- Fixed roof of a cargo pod under a helicopter; the tub below it is latched on and taken away with the load.
- Datum: the pod's nose, and the level where roof and tub meet.
- The tub's rim is 2,590 long and 784 wide, with corners of radius 280 at the nose and 85 at the tail. A 3 mm sponge strip seals the joint.
- The aircraft's belly is 129 above the joint.
- Two aluminium beams, 20 wide, cross inside at 995 and 1,970 and carry the cargo. Over each, M10 screws go up to the steel frame at 160 either side of the middle, through spacers of 28 diameter that stand on the roof, clamping the roof with 6 kN.
- At each beam's ends, latch keepers are held by M8 screws, 15 above the joint.
- Rain, rotor wash, sun.
- 40 a year.

The beams take the cargo, so the roof only has to keep weather out and hold its shape. I form it in one piece from ABS, 2.6 mm thick, painted grey. One piece means no seam above the freight.

It stands 119 mm high, which leaves 10 mm under the belly. The flanks lean in by 1.5° so that it comes off the tool, and the roof's edges are rounded to 18 mm so that the sheet doesn't thin there. The nose slopes back from about 40 mm above the joint up to the roof.

The lower edge is trimmed flat all round, and the sponge strip is stuck to it.

Holes come last: four of 20 mm in the roof for the M10 screws and four of 16 mm in the flanks for the keepers. In them stand round steel sleeves of 16 and 12 mm outside diameter, 2.8 mm long, which is 0.2 mm more than the sheet is thick. All eight lie over the beams, so screw and latch forces pass straight through the sleeves into metal, and neither bend the sheet nor squeeze it.

Plain clearance holes of 11 and 9 mm would leave the sheet in the clamp. Between spacer and beam, 6 kN would lie on about 410 mm² of ABS, which is 15 MPa; warmed by the sun the sheet would creep, and the screws that carry the cargo would go slack. Nor would the roof have room to grow: 45 °C of warming lengthens it by 3 mm more than the steel frame between the beams, such holes give 1 mm, and the rest would bow the sheet, which could then touch the belly. Round the sleeves the sheet can slide 2 mm each way at every hole, which gives 4 mm between the beams. It is bedded there and on the beams in non-setting sealant, not glued. Even when it has slid all the way, the spacers overlap the roof's holes by 2 mm.

The model, in CadQuery, without the sleeves, which are pieces of their own:

```python
"""Pod lid. x runs aft from a point 1,190 behind the pod's nose; z = 0 is the ground, 506 below the joint."""

import math
import cadquery as cq


def sin(a):
    return math.sin(math.radians(a))


def cos(a):
    return math.cos(math.radians(a))


def tan(a):
    return math.tan(math.radians(a))


LID_SLEEVES, LID_SLIDE = {8: 12, 10: 16}, 2  # steel sleeves round the M8 and M10 screws take the clamping; the sheet slides so far each way round them
RAIL_Y = 160
POD_X, POD_HALF, POD_Z, POD_SEAM, POD_DRAFT, POD_CORNERS = (-1190, 1400), 392, (15, 625), 505, 1.5, (280, 85)
POD_BROW = (-1105, 545)
POD_LID_T = 2.6
LATCHES_X = (-195, 780)
KEEPER_Z = 521

POD_HANGERS = [(x, y) for x in LATCHES_X for y in (-RAIL_Y, RAIL_Y)]


def pod_half(z):
    return POD_HALF - abs(z - POD_SEAM) * tan(POD_DRAFT)


def pod_plan(z, inset):
    x0, x1, half = POD_X[0] + inset, POD_X[1] - inset, POD_HALF - inset
    nose, tail = (r - inset for r in POD_CORNERS)
    return (
        cq.Workplane("XY", origin=(0, 0, z))
        .moveTo(x0 + nose, -half)
        .lineTo(x1 - tail, -half)
        .tangentArcPoint((x1, -half + tail), relative=False)
        .lineTo(x1, half - tail)
        .tangentArcPoint((x1 - tail, half), relative=False)
        .lineTo(x0 + nose, half)
        .tangentArcPoint((x0, half - nose), relative=False)
        .lineTo(x0, -half + nose)
        .tangentArcPoint((x0 + nose, -half), relative=False)
        .close()
        .val()
    )


def pod_body(z, slant, radius, wall):
    """The pod's upper half, from past its seam to the roof at z. slant: x where its nose leaves that face, z where it meets the front."""
    plans = [pod_plan(h, wall + (h - POD_SEAM) * tan(POD_DRAFT)) for h in (POD_SEAM - 30, z - wall)]
    brow = cq.Plane(origin=(slant[0], 0, z), xDir=(0, 1, 0), normal=(slant[1] - z, 0, slant[0] - POD_X[0]))
    above_brow = cq.Workplane(brow).workplane(offset=-wall).rect(1000, 400).extrude(200)
    return (
        cq.Workplane(obj=cq.Solid.makeLoft(plans, True))
        .cut(above_brow)
        .faces()
        .filter(lambda f: f.geomType() == "PLANE" and f.normalAt().z > 0.3)
        .edges()
        .fillet(radius - wall)
    )


def on_pod(x, side, z):
    """On the pod's flank, with z pointing out and y up the wall."""
    lean = POD_DRAFT if z > POD_SEAM else -POD_DRAFT
    return cq.Plane(origin=(x, side * pod_half(z), z), xDir=(-side, 0, 0), normal=(0, side * cos(lean), sin(lean)))


def lid_body(wall=0.0):
    return pod_body(POD_Z[1], POD_BROW, 18, wall)


below_joint = cq.Workplane("XY", origin=(0, 0, POD_SEAM + 1)).rect(3000, 1000).extrude(-100)
lid = lid_body().cut(lid_body(POD_LID_T)).cut(below_joint)

for x in LATCHES_X:
    for side in (-1, 1):
        lid = lid.cut(
            cq.Workplane(on_pod(x, side, KEEPER_Z))
            .workplane(offset=1)
            .circle((LID_SLEEVES[8] + 2 * LID_SLIDE) / 2)
            .extrude(-8)
        )

lid = lid.cut(
    cq.Workplane("XY", origin=(0, 0, POD_Z[1] + 1))
    .pushPoints(POD_HANGERS)
    .circle((LID_SLEEVES[10] + 2 * LID_SLIDE) / 2)
    .extrude(-8)
)

result = lid
```
